- Lies under a drone's belly and protects its 1.1 mm ABS skin where the landing legs and the payload are screwed on.
- Datum: the middle of the belly. Above the skin, two cross beams, 58 mm wide, run along y at x = ±98.
- Their M4 threads are at x = ±98 ± 22.5, y = ±70 and ±118, for the legs, and at (±98, ±45) for the payload.
- Four M3 screws on 90 × 72 mm hold a circuit board's posts inside.
- Each leg has a flat foot, 57 mm wide, from y = 60 to 130.
- In the worst landing a leg is pushed up with 1,600 N at y = 252. The foot tips: its outer end presses with 4.9 kN, and each inner screw pulls with 1.6 kN.
- Outdoors; weight counts. 300 a year.

The beams carry the legs' force. What this piece must do is keep a hard foot and screw heads from cutting into soft ABS, so it needs to be hard and flat but not thick. Laminate sheet of 1 mm does that at little weight, and it doesn't corrode.

Its shape follows the beams: two strips of 58 × 260 mm, which cover the feet but for the tips of their outer corners, joined by a band 86 mm wide. The band reaches the board's four screws and makes it one piece, so all 24 holes are in place at once when it is fitted. The holes are 4.5 mm for M4 and 3.4 mm for M3.

Where nothing presses, material is cut away: a window of 128 × 60 mm in the middle, and three of 34 × 40 mm in each strip. Those under the feet lie between the four screws and leave the outer end, where the foot presses hardest, whole. It is drilled and routed from flat sheet, with 8 mm corners.

The part in FreeCAD (millimetres):

```python
"""Belly plate; z = 0 is its underside, and its top lies against the belly."""

import FreeCAD as App
import Part
from FreeCAD import Vector

BEAM_W = 58
PAYLOAD_Y = 45
BELLY_T, BELLY_W, BELLY_WAIST, BELLY_WINDOW, BELLY_WINDOWS = 1, 260, 86, (34, 40), (-94, 0, 94)
M3_HOLE, M4_HOLE = 3.4, 4.5
STRUT_X = 98
FOOT_BOLTS = [(x, y) for x in (-22.5, 22.5) for y in (70, 118)]
BOARD_HOLES = (90, 72)
BEAM_NUTS = [*FOOT_BOLTS, (0, PAYLOAD_Y)]


def both_ends(points):
    return [(x, s * y) for x, y in points for s in (-1, 1)]


def both_beams(points):
    return [(s * (STRUT_X + x), y) for x, y in both_ends(points) for s in (-1, 1)]


def block(width, length, x=0, y=0):
    return Part.makeBox(width, length, BELLY_T, Vector(x - width / 2, y - length / 2, 0))


def round_corners(shape, radius):
    return shape.makeFillet(radius, [e for e in shape.Edges if e.BoundBox.ZLength > BELLY_T / 2])


def hole(diameter, x, y):
    return Part.makeCylinder(diameter / 2, BELLY_T, Vector(x, y, 0))


plate = block(2 * STRUT_X, BELLY_WAIST)
plate = plate.multiFuse([block(BEAM_W, BELLY_W, s * STRUT_X) for s in (-1, 1)]).removeSplitter()
plate = round_corners(plate, 8)

cuts = [hole(M4_HOLE, x, y) for x, y in both_beams(BEAM_NUTS)]
cuts += [hole(M3_HOLE, sx * BOARD_HOLES[0] / 2, sy * BOARD_HOLES[1] / 2) for sx in (-1, 1) for sy in (-1, 1)]
cuts.append(round_corners(block(STRUT_X + 30, BOARD_HOLES[1] - 12), 8))
cuts += [round_corners(block(*BELLY_WINDOW, s * STRUT_X, y), 8) for s in (-1, 1) for y in BELLY_WINDOWS]

result = plate.cut(cuts)
Part.show(result)
```
